This upper housing of a vehicle GPS unit (3,000 a year, -30 to 60 °C) takes 100 N on its roof. In mm from the underside's centre, y rearward, it joins a steel chassis with its floor top at z 1.5, 3 mm screws at x ±56.5, y -37 and 33, and side flanges at x ±65.5 whose bracket bosses must show at z 19.5, y -23 and 24.5, and whose screws reach in to x ±61.5. The chassis's rear wall has its inner face at y 43.5 and reaches x ±58.5 and z 42.5. Felt seals the joint, 1 mm thick on the floor under the housing's inner side walls and 3 mm at the front and rear. The chassis rises 4.5 mm behind its place, then slides forward over the D-sub connectors on the board's rear edge. Under the roof hangs a 115 x 80 board, each corner notched 5 in x and 10 in y to clear the chassis posts, top at z 38, on 2.6 mm screws at (±48.8, -37), (-47.5, -22.5, ±12.5; 31.8) and (22.5, 47.5; 30), located by a slot at (31, -38); the front holds a 102 x 22 film centred at z 31.5, leaning back 10°, three lamps at z 39.3, x -24.5, -4.5 and 15.5, and a sliding key at x 40.5, z 32.4.

The housing has to carry a board, a panel and a key in fixed relation, which suits one injection moulding. PC-ABS stands the cab's heat. The mould parts at a ridge 20 mm up, and the outside leans in by 3 to 6° both ways from it. A front slide forms the panel recess, lamp holes and key guide.

The roof is 2.5 mm thick, 1.9 mm under the label recess, and the ribs 1.3 mm. The inside draws one way while the outside leans both ways, so the front wall grows to about 4.4 mm at the ridge. The four chassis posts are 6 mm across and cored up to the roof, so they leave no thick lump there: 3.8 mm bore, then a 2.5 mm pilot from z 31.5. All 100 N on one post gives 5.9 MPa at its foot.

Arches let the bracket bosses through. Inner side walls behind them shut off the electronics and stay 0.45 mm clear of the bracket screws. A 2 mm peg locates the board, and eight short bosses take its screws.

CAD program (FreeCAD, mm):

```python
"""Cabinet."""

import FreeCAD as App
import Part
from FreeCAD import Vector
from math import copysign, cos, radians, sin, sqrt, tan

WIDTH, DEPTH, HEIGHT = 138, 100, 46
RIDGE, BAND, BAND_STEP = 20, 10, 0.25  # the smooth band reaches BAND above and below the ridge
LEANS = (4, 6, 3)  # sides, front and rear, both ways from the ridge
FRONT_R, CROWN_R, REAR_ROUND, FOOT_R = 4, 8, 4, 1
ARCH_FRONT, ARCH_REAR, ARCH_FOOT, ARCH_TOP, ARCH_R = -36, 38.5, 41.5, 29.3, 7
LABEL_W, LABEL_D, LABEL_Y, LABEL_SINK = 57, 32, -21, 0.6
RECESS_R = 1.5  # the upper corners of the panel's recess
WALL, RIB, DRAFT = 2.5, 1.3, 0.5
ROOF = HEIGHT - WALL
PILOT_TOP = ROOF + 0.7
SIDE_WALL_X, SIDE_WALL_T, SIDE_WALL_Z = 60.2, 1.4, 2.3  # thickness at the free edge; it leaves room for bracket screws M4 x 8
POSTS = [(x, y) for x in (-56.5, 56.5) for y in (-37, 33)]
POST_D, POST_TIE, POST_BORE, POST_PILOT, POST_STEP = 6, 4, 3.8, 2.5, 31.5  # a stepped pin cores each post right up to the roof
RIB_H, RIBS_Y, SHIELD_R = 2, (-24, 0, 22), 4
BOSS_D, BOSS_PILOT = 5.6, 2.1
PEG = (31, -38)
PEG_D = 2
PANEL_LEAN = 10
PANEL_W = 102
PANEL_H = 22
PANEL_Z = 31.5
SEAT = App.Placement(Vector(0, -48.5, RIDGE), App.Rotation(Vector(1, 0, 0), 90 - PANEL_LEAN))
LAMP_X, LAMP_PITCH, LAMP_Z, LAMP_W, LAMP_H = -4.5, 20, 39.3, 3.8, 3
LAMPS = [LAMP_X + k * LAMP_PITCH for k in (-1, 0, 1)]
KEY_X = 40.5
KEY_Z = 32.4
DISH_D = 17
DISH_DEPTH = 0.75
KEY_PAD_H = 0.25
KEY_FLANGE_D = 7.5
KEY_FLANGE_T = 1
KEY_FLAT = 3
KEY_STEM_D = 3
KEY_PLAY = 0.3
KEY_GAP, KEY_SCATTER, SWITCH_TRAVEL = 0.05, 0.25, 0.25  # the film's give takes up the scatter of key, cabinet and board
KEY_OVERTRAVEL = 0.25  # left at the far end of the scatter, for a switch with a long stroke
KEY_TRAVEL, KEY_BACK = KEY_GAP + SWITCH_TRAVEL, KEY_PAD_H + KEY_FLANGE_T
KEY_POCKET = KEY_BACK + KEY_TRAVEL + KEY_SCATTER + KEY_OVERTRAVEL  # its floor stops the flange under a hard push
SHEET = 1.5
FLANGE_X = 65.5
FLANGE_Y = (-35.5, 39)
FLANGE_TOP = 32
REAR_X = 58.5
REAR_Y = 43.5
REAR_TOP = 42.5
SLIP = 4.5  # the chassis rises this far behind its place, then slides forward over the D-subs
BOARD_Y = (-42, 38)
BOARD_T = 1.6
BOARD_TOP = 38
BOARD_Z = BOARD_TOP - BOARD_T  # the parts' side, which faces down
DSUB_FIX = 25
DSUB_PITCH = 35
DSUB_Y = REAR_Y - 2.2
PLUG_X = (-DSUB_PITCH, 0)
PLUG_HOLES = 9.5
SOCKET_X = DSUB_PITCH
SOCKET_HOLES = 11.3
DSUB_X = (*PLUG_X, SOCKET_X)
REAR_SCREWS = [(x + side * DSUB_FIX / 2, DSUB_Y - back) for x, back in zip(DSUB_X, (PLUG_HOLES, PLUG_HOLES, SOCKET_HOLES)) for side in (-1, 1)]
FRONT_SCREWS = [(-48.8, -37), (48.8, -37)]
FELT = 3
SQUEEZE = 0.6
STRIP_W = 3
LAND_Y = REAR_Y - FELT + SQUEEZE  # the cabinet's lands for the rear strips; the long one is stuck there, out of the D-subs' way


def slope(angle):
    return tan(radians(angle))


def up_seat(z):
    """How far up the panel's leaning seat the height z lies."""
    return (z - RIDGE) / cos(radians(PANEL_LEAN))


def trapezoid(width, height, angle):
    """Corners of a centred trapezoid; width is that of its longer side, angle is that of its flanks at the bottom."""
    lean = height / slope(angle)
    bottom, top = width / 2 + min(lean, 0), width / 2 - max(lean, 0)
    return [(-bottom, -height / 2), (bottom, -height / 2), (top, height / 2), (-top, height / 2)]


def polygon(corners):
    """The closed outline through the corners."""
    return Part.makePolygon(corners + corners[:1])


def rounded(corners, picked, radius):
    """The closed outline through the corners, with the picked ones rounded."""
    count = len(corners)
    stops = []
    for k, corner in enumerate(corners):
        if k not in picked:
            stops.append((corner, None, corner))
            continue
        back = (corners[k - 1] - corner).normalize()
        ahead = (corners[(k + 1) % count] - corner).normalize()
        half = back.getAngle(ahead) / 2
        inward = (back + ahead).normalize()
        length = radius / tan(half)
        stops.append((corner + back * length, corner + inward * (radius / sin(half) - radius), corner + ahead * length))
    edges = []
    for k, (start, middle, end) in enumerate(stops):
        if middle is not None:
            edges.append(Part.Arc(start, middle, end).toShape())
        edges.append(Part.LineSegment(end, stops[(k + 1) % count][0]).toShape())
    return Part.Wire(edges)


def blocks(points, z, width, depth, rise):
    """Blocks on the points that start at z and widen by DRAFT along the way."""
    spread = 2 * abs(rise) * slope(DRAFT)
    outlines = []
    for x, y, height in ((width / 2, depth / 2, z), ((width + spread) / 2, (depth + spread) / 2, z + rise)):
        outlines.append(polygon([Vector(-x, -y, height), Vector(x, -y, height), Vector(x, y, height), Vector(-x, y, height)]))
    block = Part.makeLoft(outlines, True, True)
    return Part.makeCompound([block.translated(Vector(x, y, 0)) for x, y in points])


def cones(points, z, d, rise, angle=DRAFT):
    """Round pins on the points that start at z with diameter d and widen by angle along the way."""
    return Part.makeCompound([Part.makeCone(d / 2, d / 2 + rise * slope(angle), rise, Vector(x, y, z)) for x, y in points])


def outline_at(z, inset=0.0, turned=0.0, spread=0.0):
    """The cabinet's outline at height z, inset all round; turned is how far the rounded top edge has turned in.

    The front corners are round, the rear ones sharp. spread then widens the finished outline, its corners included.
    """
    side, front, rear = (abs(min(z, crown_z(0)) - RIDGE) * slope(lean) + inset for lean in LEANS)
    side, front, rear = side + turned, front + turned, rear + turned * REAR_ROUND / CROWN_R
    x, y0, y1 = WIDTH / 2 - side + spread, front - DEPTH / 2 - spread, DEPTH / 2 - rear + spread
    corners = [Vector(-x, y0, z), Vector(x, y0, z), Vector(x, y1, z), Vector(-x, y1, z)]
    return rounded(corners, (0, 1), max(FRONT_R - inset, 1) + spread)


def crown_z(wall, angle=LEANS[0]):
    return HEIGHT - CROWN_R + (CROWN_R - wall) * sin(radians(angle))


def crown(wall):
    """Outlines up the rounded top edge, wall inside the skin."""
    angles = [LEANS[0] + k * (90 - LEANS[0]) / 8 for k in range(9)]
    return [outline_at(crown_z(wall, a), BAND_STEP + wall, (CROWN_R - wall) * (cos(radians(LEANS[0])) - cos(radians(a)))) for a in angles]


def cabinet_skin():
    """The cabinet as a solid block, with the label recess."""
    foot = Part.makeLoft([outline_at(0, BAND_STEP), outline_at(RIDGE - BAND, BAND_STEP)], True, True)
    foot = foot.makeFillet(FOOT_R, [edge for edge in foot.Edges if edge.BoundBox.ZMax < 0.1])
    band = Part.makeLoft([outline_at(RIDGE - BAND), outline_at(RIDGE), outline_at(RIDGE + BAND)], True, True)
    upper = Part.makeLoft([outline_at(RIDGE + BAND, BAND_STEP), crown(0)[0]], True, True)
    top = Part.makeLoft(crown(0), True, False, False, 8)
    label = []
    for rise in (0, 1):
        spread = rise * slope(10)
        x, y, z = LABEL_W / 2 + spread, LABEL_D / 2 + spread, HEIGHT - LABEL_SINK + rise
        corners = [Vector(-x, LABEL_Y - y, z), Vector(x, LABEL_Y - y, z), Vector(x, LABEL_Y + y, z), Vector(-x, LABEL_Y + y, z)]
        label.append(rounded(corners, (0, 1, 2, 3), 1.5 + spread))
    return foot.fuse(band).fuse(upper).fuse(top).cut(Part.makeLoft(label, True, True))


def flatted(x, y, z, d, flat):
    """A circle with a flat toward +z, against turning."""
    half = sqrt((d / 2) ** 2 - flat**2)
    start, end = Vector(x + half, y, z + flat), Vector(x - half, y, z + flat)
    arc = Part.Arc(start, Vector(x, y, z - d / 2), end)
    return Part.Face(Part.Wire([arc.toShape(), Part.LineSegment(end, start).toShape()]))


def slot(x, y, z, length, d):
    """A slot along x with round ends."""
    half, r = (length - d) / 2, d / 2
    a, b = Vector(x - half, y, z - r), Vector(x + half, y, z - r)
    c, e = Vector(x + half, y, z + r), Vector(x - half, y, z + r)
    return Part.Face(
        Part.Wire(
            [
                Part.LineSegment(a, b).toShape(),
                Part.Arc(b, Vector(x + half + r, y, z), c).toShape(),
                Part.LineSegment(c, e).toShape(),
                Part.Arc(e, Vector(x - half - r, y, z), a).toShape(),
            ]
        )
    )


def panel_recess(reach):
    """The panel's recess, widening outward."""
    outlines = []
    for out in (0, reach):
        spread = out * slope(1.5)
        width = PANEL_W + 2 + 2 * spread * (1 / slope(89) + 1 / sin(radians(89)))
        height = PANEL_H + 0.3 + 2 * spread
        corners = [Vector(x, BOARD_Y[0] - out, PANEL_Z + z) for x, z in trapezoid(width, height, 89)]
        outlines.append(rounded(corners, (2, 3), RECESS_R + spread))
    return Part.makeLoft(outlines, True, True)


def cabinet_front(room, reach=10):
    """What the front slide forms, from the deepest feature outward."""
    y = BOARD_Y[0]
    outward = Vector(0, -1, 0)
    # lamp holes and key guide
    width, height = LAMP_W + 0.6, LAMP_H + 0.6
    holes = []
    for x in LAMPS:
        lamp = Part.makeBox(width, reach, height, Vector(x - width / 2, y - reach, LAMP_Z - height / 2))
        holes.append(lamp.makeFillet(1, [edge for edge in lamp.Edges if edge.BoundBox.YLength > reach / 2]))
    holes.append(Part.makeCylinder((KEY_STEM_D + KEY_PLAY) / 2, reach, Vector(KEY_X, y, KEY_Z), outward))
    front = Part.makeCompound(holes).cut(room)

    key_pocket = flatted(KEY_X, y, KEY_Z, KEY_FLANGE_D + KEY_PLAY, KEY_FLAT + KEY_PLAY / 2).extrude(outward * reach)
    key_pocket = key_pocket.fuse(
        slot(KEY_X, y, KEY_Z, KEY_FLANGE_D + 2, 2.5).extrude(outward * reach)
    )  # room for the key's gate mark
    dish = Part.makeCylinder(DISH_D / 2, reach, Vector(KEY_X, y, PANEL_Z), outward)
    for pocket, depth in ((key_pocket, KEY_POCKET), (dish, DISH_DEPTH), (panel_recess(reach), 0)):
        outside = Part.makeBox(2 * WIDTH, 2 * WIDTH, WIDTH, Vector(-WIDTH, -WIDTH, -depth))
        outside.Placement = SEAT
        front = front.fuse(pocket.common(outside))
    return front


def cabinet_room():
    """What the core forms: the room between walls, posts, bosses and ribs, the side arches and the rear opening."""
    rise = ROOF + 1 - SIDE_WALL_Z
    bottom = outline_at(crown_z(WALL), BAND_STEP + WALL, spread=HEIGHT * slope(2 * DRAFT))
    bottom = bottom.translated(Vector(0, 0, -HEIGHT))
    room = Part.makeLoft([bottom, crown(WALL)[0]], True, True)
    room = room.fuse(Part.makeLoft(crown(WALL), True, False, False, 8))

    # rear opening
    corners = [Vector(x, REAR_Y, REAR_TOP + 0.5 - HEIGHT / 2 + z) for x, z in trapezoid(2 * SIDE_WALL_X, HEIGHT, 90 - DRAFT)]
    room = room.fuse(Part.Face(polygon(corners)).extrude(Vector(0, 10, 0)))

    # side arch
    corners = [
        Vector(FLANGE_X - SHEET, y, z)
        for y, z in [(ARCH_FRONT - 0.5, -1), (ARCH_FOOT, -1), (ARCH_REAR, ARCH_TOP), (ARCH_FRONT, ARCH_TOP)]
    ]
    arch = Part.Face(rounded(corners, (2, 3), ARCH_R)).extrude(Vector(6, 0, 0))
    # the flanges tuck behind the skirts
    tuck = blocks(
        [(FLANGE_X - 1, (sum(FLANGE_Y) + SLIP) / 2)],
        FLANGE_TOP + 0.7,
        2.8,
        FLANGE_Y[1] - FLANGE_Y[0] + SLIP + 1,
        -FLANGE_TOP - 2,
    )
    side_room = arch.fuse(tuck)
    room = room.fuse(side_room).fuse(side_room.mirror(Vector(0, 0, 0), Vector(1, 0, 0)))

    # wall behind the panel
    corners = [Vector(x, up_seat(PANEL_Z) + 2 + y, -WALL) for x, y in trapezoid(PANEL_W + 6, PANEL_H + 8, 91)]
    backing = Part.Face(polygon(corners)).extrude(Vector(0, 0, 6))
    backing.Placement = SEAT
    room = room.cut(backing)

    # pad behind the key's pocket
    room = room.cut(blocks([(KEY_X, BOARD_Y[0] - 0.6 - 3 / 2)], KEY_Z - 5, KEY_FLANGE_D + 4, 3, ROOF - KEY_Z + 3))

    # inner side walls, ties of the posts, and lands for the corner strips
    walls = [(side * SIDE_WALL_X, 0) for side in (-1, 1)]
    ties = [(x + copysign(2, x), y) for x, y in POSTS]
    lands = [(side * (REAR_X - 0.9), LAND_Y - RIB / 2 - 0.15) for side in (-1, 1)]
    for points, width, depth in ((walls, SIDE_WALL_T, DEPTH), (ties, 4, POST_TIE), (lands, 4.5, RIB)):
        room = room.cut(blocks(points, SIDE_WALL_Z, width, depth, rise))

    # land for the rear strip
    room = room.cut(blocks([(0, LAND_Y - RIB / 2)], REAR_TOP - STRIP_W, 2 * SIDE_WALL_X, RIB, 5))

    # posts for the chassis
    room = room.cut(cones(POSTS, SHEET, POST_D, ROOF + 1 - SHEET))

    # bosses for the board
    room = room.cut(cones(REAR_SCREWS + FRONT_SCREWS, BOARD_TOP, BOSS_D, ROOF + 1 - BOARD_TOP))

    # peg for the board, with its lead-in
    room = room.cut(Part.makeCone(PEG_D / 2, PEG_D / 2 + 0.08, ROOF + 1 - BOARD_Z, Vector(*PEG, BOARD_Z)))
    room = room.cut(Part.makeCone(PEG_D / 2 - 0.4, PEG_D / 2, 1, Vector(*PEG, BOARD_Z - 1)))

    # shields between the lamps
    centres = [(x, BOARD_Y[0] + 1) for x in LAMPS]
    shields = cones(centres, BOARD_TOP + 0.3, 2 * (SHIELD_R + RIB), ROOF + 1 - BOARD_TOP)
    shields = shields.cut(cones(centres, BOARD_TOP + 0.3, 2 * SHIELD_R, ROOF + 1 - BOARD_TOP, -DRAFT))
    room = room.cut(shields)

    # roof ribs
    ribs = [
        Part.makeBox(2 * SIDE_WALL_X, RIB, RIB_H + 0.5, Vector(-SIDE_WALL_X, y - RIB / 2, ROOF - RIB_H))
        for y in RIBS_Y
    ]
    room = room.cut(Part.makeCompound(ribs))
    length = LAND_Y - BOARD_Y[0]
    ribs = [
        Part.makeBox(RIB, length, RIB_H + 0.5, Vector(side * DSUB_PITCH - RIB / 2, LAND_Y - RIB / 2 - length, ROOF - RIB_H))
        for side in (-1, 1)
    ]
    room = room.cut(Part.makeCompound(ribs))

    for d, start, end in ((POST_BORE, SHEET, POST_STEP), (POST_PILOT, POST_STEP, PILOT_TOP)):  # holes for thread-forming screws
        room = room.fuse(cones(POSTS, start, d, end - start, -DRAFT))
    pilots = [
        Part.makeCylinder(BOSS_PILOT / 2, PILOT_TOP - BOARD_TOP, Vector(x, y, BOARD_TOP))
        for x, y in REAR_SCREWS + FRONT_SCREWS
    ]
    return room.fuse(Part.makeCompound(pilots))


room = cabinet_room()
result = cabinet_skin().cut(room).cut(cabinet_front(room)).removeSplitter()
Part.show(result)
```
